A small tracked casualty carrier has a welded box hull, and this part is the upper longitudinal edge on one side. Measured from its middle, it rests on 50 mm square posts at ±265, ±635 and ±795 mm and ends flush with the last posts' outer faces at ±820 mm. Cross members 50 mm high meet its inner face at ±265 and ±795 mm, flush at top and bottom.

A floor cover lies on it, held by M6 rivet nuts with 9 mm bodies on the centre line at 0, ±200, ±400, ±600 and ±780 mm. Four 16 mm round bosses for the fender bolts cross it from side to side at mid-height, at ±265 and ±635 mm. It carries 1.5 kN downward anywhere between posts, outdoors in mud and rain. Forty are needed a year.

The posts and cross members are 50 mm square, so a 50 × 50 mm tube meets them flush and every joint is a plain fillet or butt weld. I saw it from S235 tube with a 2 mm wall, 1,640 mm long, then drill it; it is painted with the hull.

The longest clear span between posts is 480 mm. There 1.5 kN at the middle gives 1,500 × 480 / 4 = 180 N m, about 36 MPa at the rivet-nut hole, so the wall has plenty in hand.

The nine 9 mm holes go through the top wall only. The four 16 mm holes go through both side walls, so each boss can be welded at both faces and a fender bolt doesn't pull on one thin wall. They lie at mid-height, where bending stress is lowest, and directly over posts. The drilling is symmetrical about the middle, so one rail turned end for end fits either side.

CAD program (CadQuery, mm):

```python
"""Top rail."""

import cadquery as cq

TUBE = 50
TUBE_WALL = 2
HULL_Y = 820
CROSS_Y = 265
POST_Y = 635
RIVET_NUT_D = {6: 9, 8: 11}
BOSS_D = 16
BRACKETS_Y = (-POST_Y, -CROSS_Y, CROSS_Y, POST_Y)
RAIL_SCREWS_Y = (-780, *range(-600, 601, 200), 780)


def rounded_bar(side, radius):
    return cq.Workplane("XY").box(side, 2 * HULL_Y, side).edges("|Y").fillet(radius)


rail = rounded_bar(TUBE, 2 * TUBE_WALL).cut(rounded_bar(TUBE - 2 * TUBE_WALL, TUBE_WALL))

rail = (
    rail.copyWorkplane(cq.Workplane("XY", origin=(0, 0, TUBE / 2)))
    .pushPoints([(0, y) for y in RAIL_SCREWS_Y])
    .hole(RIVET_NUT_D[6], 2 * TUBE_WALL)
)
rail = (
    rail.copyWorkplane(cq.Workplane("YZ", origin=(TUBE / 2, 0, 0)))
    .pushPoints([(y, 0) for y in BRACKETS_Y])
    .hole(BOSS_D)
)

result = rail
```
